- Houses battery, controller and stop switch on the outer flank of a thigh brace.
- Datum: lower fixing screw, on the flat flank; x toward the hip, z forward, y outward, in mm.
- Flank: M4 threads at (0, 0), starting 3.5 below the face, and (9, 41). From z 6 on it curves away toward the leg; only a level seat at x 3 to 16 runs on to z 49.
- Pack: 34 x 27 x 78 on a 3 mm foam pad, centred at x 12, z -30 to 48, with two 2.2 mm leads. Changed without tools; its plug must be easy to grip.
- Board: 50 x 52 x 1.6, centred at x 0, z 102, needing 9.5 above it. M3 fixings at (21, 124) and (-21, 80). Sockets face the pack at x -4, the knee at z 102, and forward at x -12, 0 and 12; all are plugged from outside.
- Switch: 23 mm round hole, facing the hip, wired to the board.
- At most 60 outward. Knocks against handrails.
- 20 a year.

Pack and board differ in thickness, so I give them two rooms in one piece: a deep one, 31.6 mm from flank to lid, and a shallow bay of 15.7. A single deep box would be bulkier for nothing.

It prints on its back with the open side up, in PETG, which takes knocks in 1.6 mm walls better than brittle PLA. The screws are countersunk in a 2.6 mm floor, and the foam pad covers their heads.

For changing packs, the rear end has an undercut lip that holds one end of a lid, so a single thumb screw at the other end is enough. The leads lie in a notch that is open to the lid, and lift out with the pack. One corner of the deep room is left away altogether: the pack's plug stands there in the open, where finger and thumb reach its broad faces.

The switch sits in the wall toward the hip, beyond the pack's end, and a notch leads its wires into the bay. There, 3 mm posts lift the board clear of its solder joints.

The model, in build123d:

```python
"""Battery case.

The origin is the middle of the knee's upper pivot axis; the brief's datum lies at (204, 88, 14), with the axes the same way round.
"""

import math
from build123d import *

LEAD_IN = 0.3
M4_CLEAR = 4.5
SUNK_HEAD = 2.24  # ISO 10642, times the thread
SADDLE_FAR_Y = 88
BATTERY = (34, 27, 78)
BATTERY_CASE_X = (197, 235)
BATTERY_CASE_Z = (-20, 90)
BATTERY_WALL = 1.6
BATTERY_LID_T = 2
LID_LAND = 0.6
BATTERY_FLOOR_T = 2.6
BATTERY_SCREWS = [(204, 14), (213, 55)]  # countersunk, and covered by the pad
BATTERY_PAD = (33, 77, 3)
BATTERY_SQUEEZE = 1
THUMB_SCREW_AT = (213.5, 84.5)
SWITCH_HOLE = 23
SWITCH_AT = (104, 75)
SWITCH_NOTCH = (208, 222)
PLUG_CORNER = (205.8, 64)  # the case leaves this corner open, so that finger and thumb reach both broad faces of the pack's plug
LEAD_NOTCH = (5.6, 7.5)  # open to the lid: the pack lifts out with its leads
BAY_X = (177, 231)
BAY_Z = (BATTERY_CASE_Z[1] - BATTERY_WALL, 144.4)
BAY_ROOM = 9.5  # over the board
BOARD_T = 1.6
BOARD_LIFT = 3
BOARD_HOLES = [(-21, 22), (21, -22)]
BOARD_RESTS = [(-22, -23), (22, 23)]
POWER_SOCKETS = {"battery": (4, -26.1, -90, 13.1), "motor": (20, 0, 0, 8.8)}
SIGNAL_SOCKETS = {"thigh": (-12, 26.2, 90), "encoder": (0, 26.2, 90), "shin": (12, 26.2, 90)}  # all three are wired alike
POWER_PLUG = dict(size=(10.2, 5.2), nose=5.3)  # XT30
SIGNAL_PLUG = dict(size=(9.3, 3.4), nose=3)  # PicoBlade, 6 ways
LOW = (Align.CENTER, Align.CENTER, Align.MIN)
HIGH = (Align.CENTER, Align.CENTER, Align.MAX)
SIDES = (-1, 1)


def side_plane(y):
    """The plane at y, sketched in x and z; it extrudes toward -y."""
    return Plane.XZ.offset(-y)


def across(x, y, z):
    """A place on a face of the leg's side, with its z pointing outward."""
    return Pos(x, y, z) * Rot(-math.copysign(90, y), 0, 0)


def hole(places, d, depth, above=0.0):
    with Locations(*[place * Pos(0, 0, above) for place in places]):
        Cylinder(d / 2, depth + above, align=HIGH, mode=Mode.SUBTRACT)


def seat_hole(places, d, depth):
    """A hole with a lead-in, for an insert, a stem or a sleeve."""
    hole(places, d, depth)
    with Locations(*places):
        Cone(d / 2 - LEAD_IN, d / 2 + LEAD_IN, 2 * LEAD_IN, align=HIGH, mode=Mode.SUBTRACT)


def countersink(places, thread):
    r = SUNK_HEAD * thread / 2
    with Locations(*places):
        Cone(thread / 2, r, r - thread / 2, align=HIGH, mode=Mode.SUBTRACT)


def boss(places, d, depth):
    with Locations(*places):
        Cylinder(d / 2, depth, align=HIGH)


def block(x, y, z, mode=Mode.ADD):
    with Locations((sum(x) / 2, sum(y) / 2, sum(z) / 2)):
        Box(abs(x[1] - x[0]), abs(y[1] - y[0]), abs(z[1] - z[0]), mode=mode)


def blends(corners):
    """The arcs that round a line of (u, v, radius) corners: (start, centre, end, signed radius) for each inner corner."""
    arcs = []
    for before, (u, v, r), after in zip(corners, corners[1:], corners[2:]):
        at = Vector(u, v)
        into, out = (at - Vector(*before[:2])).normalized(), (Vector(*after[:2]) - at).normalized()
        turn = math.atan2(into.cross(out).Z, into.dot(out))
        start, end = at - into * r * abs(math.tan(turn / 2)), at + out * r * abs(math.tan(turn / 2))
        arcs.append((start, start + Vector(-into.Y, into.X) * math.copysign(r, turn), end, math.copysign(r, turn)))
    return arcs


def outline(corners):
    """A face through (u, v) or (u, v, radius) corners."""
    ring = [(*c, 0)[:3] for c in corners]
    arcs = blends([ring[-1], *ring, ring[0]])
    edges = []
    for (start, centre, end, r), following in zip(arcs, arcs[1:] + arcs[:1]):
        if r:
            edges.append(Edge.make_three_point_arc(start, centre + ((start + end) / 2 - centre).normalized() * abs(r), end))
        edges.append(Edge.make_line(end, following[0]))
    return Face(Wire(edges))


def battery_screws(y):
    return [across(x, y, z) for x, z in BATTERY_SCREWS]


def case_outline(xs, zs, y, inset=0, open_corner=None):
    (x0, x1), (z0, z1), r = (xs[0] + inset, xs[1] - inset), (zs[0] + inset, zs[1] - inset), 3 - inset
    corners = [(x0, z1, r)]
    if open_corner:
        x, z = open_corner[0] + inset, open_corner[1] - inset
        corners = [(x, z1), (x, z), (x0, z, r)]
    return side_plane(y) * outline([(x0, z0, r), (x1, z0, r), (x1, z1, r), *corners])


def mouth(x, y, way, *_, size):
    """A socket's mating face on the controller board, with its z pointing out."""
    return BOARD_SEAT * Pos(x, y, BOARD_T + size[1] / 2) * Rot(0, 0, way + 90) * Rot(90, 0, 0)


BAY_FLOOR = SADDLE_FAR_Y + BATTERY_WALL
PACK_FLOOR = SADDLE_FAR_Y + BATTERY_FLOOR_T
BATTERY_LID_Y = PACK_FLOOR + BATTERY_PAD[2] - BATTERY_SQUEEZE + BATTERY[1]
BAY_LID_Y = BAY_FLOOR + BOARD_LIFT + BOARD_T + BAY_ROOM
BOARD_SEAT = Plane((sum(BAY_X) / 2, BAY_FLOOR + BOARD_LIFT, sum(BAY_Z) / 2), x_dir=(-1, 0, 0), z_dir=(0, 1, 0)).location
BOARD_POSTS = [BOARD_SEAT * Pos(x, y) for x, y in BOARD_HOLES]
POWER_MOUTHS = {name: mouth(*at, size=POWER_PLUG["size"]) for name, at in POWER_SOCKETS.items()}
SIGNAL_MOUTHS = {name: mouth(*at, size=SIGNAL_PLUG["size"]) for name, at in SIGNAL_SOCKETS.items()}
PACK_REST = BATTERY_CASE_Z[0] + BATTERY_WALL + BATTERY_LID_T
BATTERY_SEAT = Pos(sum(BATTERY_CASE_X) / 2, BATTERY_LID_Y - BATTERY[1] / 2, PACK_REST + 0.2)
LID_INSERT = across(THUMB_SCREW_AT[0], BATTERY_LID_Y, THUMB_SCREW_AT[1])
SWITCH_SEAT = Pos(BATTERY_CASE_X[1], *SWITCH_AT) * Rot(0, 90, 0)


def lid_lip(gap=0):
    """The section of the undercut lip that holds the rear end of the battery's lid."""
    (y0, y1), z = (BATTERY_LID_Y, BATTERY_LID_Y + BATTERY_LID_T), BATTERY_CASE_Z[0]
    root, tip = z + BATTERY_WALL + gap, z + BATTERY_WALL + BATTERY_LID_T - LID_LAND + gap
    return Plane.YZ.offset(BATTERY_CASE_X[0]) * outline([(y0, z), (y1, z), (y1, tip), (y1 - LID_LAND, tip), (y0, root)])


rooms = [(BATTERY_CASE_X, BATTERY_CASE_Z, PACK_FLOOR, BATTERY_LID_Y, PLUG_CORNER), (BAY_X, BAY_Z, BAY_FLOOR, BAY_LID_Y, None)]
end, (boss_x, boss_z) = BAY_Z[0], THUMB_SCREW_AT
with BuildPart() as case:
    for xs, zs, _, top, corner in rooms:
        extrude(case_outline(xs, zs, SADDLE_FAR_Y, 0, corner), top - SADDLE_FAR_Y, dir=(0, 1, 0))
    for xs, zs, floor, top, corner in rooms:
        extrude(case_outline(xs, zs, floor, BATTERY_WALL, corner), top - floor, dir=(0, 1, 0), mode=Mode.SUBTRACT)
    with BuildPart():
        extrude(lid_lip(), BATTERY_CASE_X[1] - BATTERY_CASE_X[0], dir=(1, 0, 0))
        extrude(case_outline(BATTERY_CASE_X, BATTERY_CASE_Z, BATTERY_LID_Y), BATTERY_LID_T, dir=(0, 1, 0), mode=Mode.INTERSECT)
    block((PLUG_CORNER[0] - LEAD_NOTCH[0], PLUG_CORNER[0]), (BATTERY_LID_Y - LEAD_NOTCH[1], BATTERY_LID_Y), (PLUG_CORNER[1] - BATTERY_WALL, PLUG_CORNER[1]), Mode.SUBTRACT)
    for s in SIDES:  # ribs that keep the pack clear of the lip
        block([BATTERY_SEAT.position.X + s * (BATTERY[0] / 4 + out) for out in (0, BATTERY_WALL)], (PACK_FLOOR, BATTERY_LID_Y), (BATTERY_CASE_Z[0], PACK_REST))
    bracket = [(BATTERY_LID_Y, end), (BATTERY_LID_Y, boss_z - 4), (BATTERY_LID_Y - 6.5, boss_z - 4), (BATTERY_LID_Y - 6.5 - (end - boss_z + 4), end)]
    extrude(Plane.YZ.offset(boss_x) * outline(bracket), 3.5, both=True)
    boss([*BOARD_POSTS, *[BOARD_SEAT * Pos(x, y) for x, y in BOARD_RESTS]], 7.5, BOARD_LIFT)
    seat_hole([*BOARD_POSTS, LID_INSERT], 4, 5.2)
    for mouths, plug in ((POWER_MOUTHS, POWER_PLUG), (SIGNAL_MOUTHS, SIGNAL_PLUG)):
        with Locations(*mouths.values()):
            Box(*[side + 1 for side in plug["size"]], 8, align=LOW, mode=Mode.SUBTRACT)
    block(SWITCH_NOTCH, (BAY_LID_Y - BAY_ROOM, BAY_LID_Y), (end, BATTERY_CASE_Z[1]), Mode.SUBTRACT)
    hole(battery_screws(PACK_FLOOR), M4_CLEAR, BATTERY_FLOOR_T)
    countersink(battery_screws(PACK_FLOOR), 4)
    hole([SWITCH_SEAT], SWITCH_HOLE, BATTERY_WALL + 1)

result = case.part
```
